The user opens and focuses a telescope by this part, which also joins the eyepiece to the sliding tube. Zero is the face where it meets the fixed grip flange when closed; plus is toward the eye.

- Fixed flange: 46 mm across.
- Sliding tube: M32 x 0.5 inside thread from -0.2 to -6.5.
- Eyepiece: a flange whose rear face, at -6, must be clamped by this part. On it lies a felt washer 29 mm across and 1 mm thick, which stays free.
- The eyepiece's 20 mm body runs back to +27.
- Eye cap: M30 x 0.5 inside thread, 4.5 mm deep, seating at +23.5. The parts inside it start at +27.4.
- Pull: 100 N.
- Screwed in and held by hand, in salt spray.
- 200 a year, in a traditional style.

Fingers must catch this part when the telescope is shut, so its flange is 50 mm across, standing 2 mm out all round from the fixed one. The rim is rounded and finely knurled, since it is also the grip for screwing the part in. From there a cove of 14 mm radius sweeps down to a 31 mm neck, giving room for the fingertips behind the flange.

The spigot is 6 mm long, so its tip clamps the eyepiece's flange at -6. The 29.2 mm bore leaves the felt washer free. At the thread relief the wall is 1 mm, and 100 N gives 100 / (pi x 30.2 x 1.0) = 1.1 MPa.

At the other end a 3.5 mm threaded nose takes the eye cap and stops at +27, clear of the parts inside it. The bore narrows to 27.6 mm there, to keep 0.8 mm of wall under the relief. It is turned from C360 brass, knurled last, polished and lacquered.

The model, in OpenSCAD:

```openscad
// Eyecup. Its knurled rim, drawn plain here, is the grip by which it is screwed into the draw, and held while the eye cap goes on.

$fn = 96;

EYECUP_AT = 482;
EYE_CAP_AT = 505.5;
EYECUP_D = 50;
NECK_D = 31;
EYECUP_RIM_T = 2;
COVE_AT = 6.5;
COVE_R = 14;
WALL = 0.8;
PITCH = 0.5;
BUSH_THREAD = 32;
EYE_THREAD = 30;
NOSE_L = 3.5;
RELIEF_L = 1;
EYECUP_SPIGOT_L = 6;
EYECUP_BORE = 29.2;
NECK_L = EYE_CAP_AT - EYECUP_AT;

function unit(v) = v / norm(v);
function reverse(list) = [for (i = [len(list) - 1 : -1 : 0]) list[i]];

// Points of an arc of radius r that rounds corner p, between the directions u and v of its edges.
function fillet(p, u, v, r) =
    let (half = acos(u * v) / 2,
         centre = p + unit(u + v) * r / sin(half),
         start = p + u * r / tan(half) - centre,
         from = atan2(start[1], start[0]),
         sweep = sign(cross(v, u)) * (180 - 2 * half),
         steps = ceil($fn * abs(sweep) / 360))
    [for (i = [0 : steps]) let (a = from + sweep * i / steps) centre + r * [cos(a), sin(a)]];

// Half section through [diameter, z] corners. A third number rounds the corner, or chamfers it if negative.
module section(corners) {
    n = len(corners);
    points = [for (c = corners) [c[0] / 2, c[1]]];
    polygon([
        for (i = [0 : n - 1])
            let (p = points[i],
                 u = unit(points[(i + n - 1) % n] - p),
                 v = unit(points[(i + 1) % n] - p),
                 size = len(corners[i]) == 3 ? corners[i][2] : 0)
            each size > 0 ? fillet(p, u, v, size)
               : size < 0 ? [p - size * u, p - size * v]
               : [p]
    ]);
}

// The groove behind an outside thread, RELIEF_L wide.
function relief(d, pitch = PITCH) = d - 1.6 * pitch;

// Corners of a threaded spigot, from its shoulder through the relief to its chamfered tip.
function male(d, shoulder, tip, pitch = PITCH) =
    let (end = shoulder + sign(tip - shoulder) * RELIEF_L)
    [[relief(d, pitch), shoulder], [relief(d, pitch), end], [d, end], [d, tip, -0.7 * pitch]];

end = NECK_L + NOSE_L;
nose_bore = relief(EYE_THREAD) - 2 * WALL;

module eyecup() {
    rotate_extrude()
        section(concat(
            [[EYECUP_BORE, -EYECUP_SPIGOT_L]],
            reverse(male(BUSH_THREAD, 0, -EYECUP_SPIGOT_L)),
            [[EYECUP_D, 0, 1], [EYECUP_D, EYECUP_RIM_T, 1], [NECK_D, COVE_AT, COVE_R], [NECK_D, NECK_L]],  // flange and cove
            male(EYE_THREAD, NECK_L, end),
            [[nose_bore, end], [nose_bore, NECK_L - 1], [EYECUP_BORE, NECK_L - 2]]
        ));
}

eyecup();
```
